Origin: rotor axis at blade height; x along the blades, z up.
- Joins two opposed folding blade grips to a hub, at fixed pitch.
- Hub: boss 36 mm across with wings 18 wide out to x = ±27, from z = -8.5 to 12; a wider flange lies below.
- Two 8 mm pins stand out of the wings along x to ±44, each crossed by an M4 screw at ±36.
- Grips: hinge along y at x = ±80 on bolts with a 6 mm shoulder. Tongue, bushes and shims are 11.8 wide. They turn 12° up and 90° down, and reach 18 inboard.
- 12 mm disc springs under the bolt head squeeze each hinge with 650 N; the nut is 8 across flats.
- A 4.5 mm stop sleeve crosses at x = ±65, z = -2, on an M3 screw.
- Pull 3.25 kN on each side; 5 N m; 3,200 rpm; rain.
- Fixed deck above z = 13.
- 150 a year.

Both blades pull 3.25 kN in opposite directions, so I let the pulls cancel in one closed ring and keep them out of the hub. It is milled from 7075 in one piece: two arms, 32 × 14 mm, and a ring about 6 mm wide beside the boss.

The ring's 36.06 mm bore seats on the boss. With the two pins, that fixes the pitch without bearings. A tapered lead-in helps it on.

Each arm ends in a fork with a 12 mm gap. The ears are 10 mm thick and 4.5 mm recesses sink the bolt head, springs and nut. The 5.5 mm left carries half the pull: 1,625 N/((14 - 6) × 5.5) = 37 MPa. Behind the ears the slot opens to 22 mm, leaving legs 5 mm thick that bend enough for the springs to close the play. The legs are the most stressed, as their middle lies 4.75 mm outside that of the ear's 5.5 mm: 1,625 N × 4.75/(14 × 5²/6) = 132 MPa of bending and 1,625 N/(14 × 5) = 23 MPa of tension. That is 155 MPa without the springs' help, under a third of the yield of 7075-T6. The nut pocket stops the nut turning, so one key sets the hinge. Outer edges are rounded to 1.5 mm.

The model, in CadQuery:

```python
"""Upper yoke."""

import cadquery as cq

HUB_R = 18
TRUNNION_X = 27
TRUNNION_Y = 9
AXLE_D = 8
AXLE_SCREW_X = 36
AXLE_HEAD = (8.5, 2.5)
YOKE_H, YOKE_Y, ARM_X, ARM_Y, FORK_Y, FORK_X, HEAD_ROUND = 14, 24, 28, 16, 6, 46, 1.5
EAR_X, FLEX_Y = 60, 11  # behind the ears the fork is opened out, so that its legs give to the springs
STOP_X = 65
FOLD_X = 80
FOLD_PIN_D = 6
YOKE_SEAT_PLAY, LEAD_IN = 0.06, 0.4  # the upper yoke's ring is seated on its hub, which fixes its pitch
STOP_Z = -2
STOP_SLEEVE_D = 4.5
STOP_HEAD = (6.2, 3)
FOLD_HEAD = (12.3, 4.5)
NUT_POCKET = (10, 8.1, 2.5)


def holes(places, d, depth):
    """Bores from the front of the arms."""
    return cq.Workplane("XZ", origin=(0, -ARM_Y, 0)).pushPoints(places).circle(d / 2).extrude(-depth)


AXLE_SCREWS = [(way * AXLE_SCREW_X, 0) for way in (1, -1)]
STOP_SCREWS = [(way * STOP_X, STOP_Z) for way in (1, -1)]
FOLD_PINS = [(way * FOLD_X, 0) for way in (1, -1)]
YOKE_SEAT_R = HUB_R + YOKE_SEAT_PLAY / 2


def yoke_outline():
    """The ring round the hub and its two arms."""
    end = FOLD_X + YOKE_H
    half = [(end, -ARM_Y), (end, ARM_Y), (ARM_X, ARM_Y), (6, YOKE_Y), (-6, YOKE_Y), (-ARM_X, ARM_Y)]
    return (
        cq.Workplane("XY", origin=(0, 0, -YOKE_H))
        .polyline(half + [(-x, -y) for x, y in half])
        .close()
        .extrude(2 * YOKE_H)
        .edges("|Z")
        .filter(lambda e: abs(e.Center().x) < FORK_X)
        .fillet(16)
    )


def yoke_fork():
    """The opening between the legs of one fork."""
    fork = [(FORK_X, FLEX_Y), (EAR_X, FLEX_Y), (EAR_X, FORK_Y), (2 * FOLD_X, FORK_Y)]
    return (
        cq.Workplane("XY", origin=(0, 0, -YOKE_H))
        .polyline(fork[::-1] + [(x, -y) for x, y in fork])
        .close()
        .extrude(2 * YOKE_H)
        .edges("|Z")
        .filter(lambda e: abs(abs(e.Center().y) - FLEX_Y) < 0.01)
        .fillet(3.3)
        .edges("|Z")
        .filter(lambda e: abs(e.Center().x - EAR_X) + abs(abs(e.Center().y) - FORK_Y) < 0.01)
        .fillet(HEAD_ROUND)
    )


def yoke_window(r):
    base = cq.Workplane("XY", origin=(0, 0, -YOKE_H))
    return (
        base.rect(2 * TRUNNION_X + 1, 2 * (TRUNNION_Y + r - HUB_R + 1.2))
        .extrude(2 * YOKE_H)
        .edges("|Z")
        .fillet(3.3)
        .union(cq.Workplane("XY", origin=(0, 0, -YOKE_H)).circle(r).extrude(2 * YOKE_H))
        .edges("|Z")
        .filter(lambda e: abs(e.Center().x) < HUB_R)
        .fillet(5)
    )


def nut_pockets():
    width, height, r = NUT_POCKET
    return (
        cq.Workplane("XZ", origin=(0, ARM_Y, 0))
        .pushPoints(FOLD_PINS)
        .rect(width, height)
        .extrude(FOLD_HEAD[1])
        .edges("|Y")
        .fillet(r)
    )


side = cq.Workplane("XZ").slot2D(2 * FOLD_X + YOKE_H, YOKE_H).extrude(2 * YOKE_Y, both=True)
piece = yoke_outline().intersect(side).edges("not (|Y or |Z)").fillet(HEAD_ROUND)

lead_in = cq.Solid.makeCone(
    YOKE_SEAT_R + LEAD_IN, YOKE_SEAT_R - LEAD_IN, 2 * LEAD_IN, pnt=cq.Vector(0, 0, -YOKE_H / 2)
)
fork = yoke_fork()
piece = (
    piece.cut(cq.Workplane(obj=lead_in))
    .cut(yoke_window(YOKE_SEAT_R))
    .cut(fork)
    .cut(fork.mirror("YZ"))
)

axle = cq.Workplane("YZ", origin=(-STOP_X, 0, 0)).circle(AXLE_D / 2).extrude(2 * STOP_X)
piece = (
    piece.cut(axle)
    .cut(holes(AXLE_SCREWS, *AXLE_HEAD))
    .cut(holes(AXLE_SCREWS, 4.1, ARM_Y))
    .cut(holes(AXLE_SCREWS, 4, 2 * ARM_Y))
    .cut(holes(STOP_SCREWS, *STOP_HEAD))
    .cut(holes(STOP_SCREWS, STOP_SLEEVE_D + 0.1, ARM_Y))
    .cut(holes(STOP_SCREWS, 3, 2 * ARM_Y))
    .cut(holes(FOLD_PINS, *FOLD_HEAD))
    .cut(holes(FOLD_PINS, FOLD_PIN_D + 0.03, 2 * ARM_Y))
    .cut(nut_pockets())
)

result = piece
```
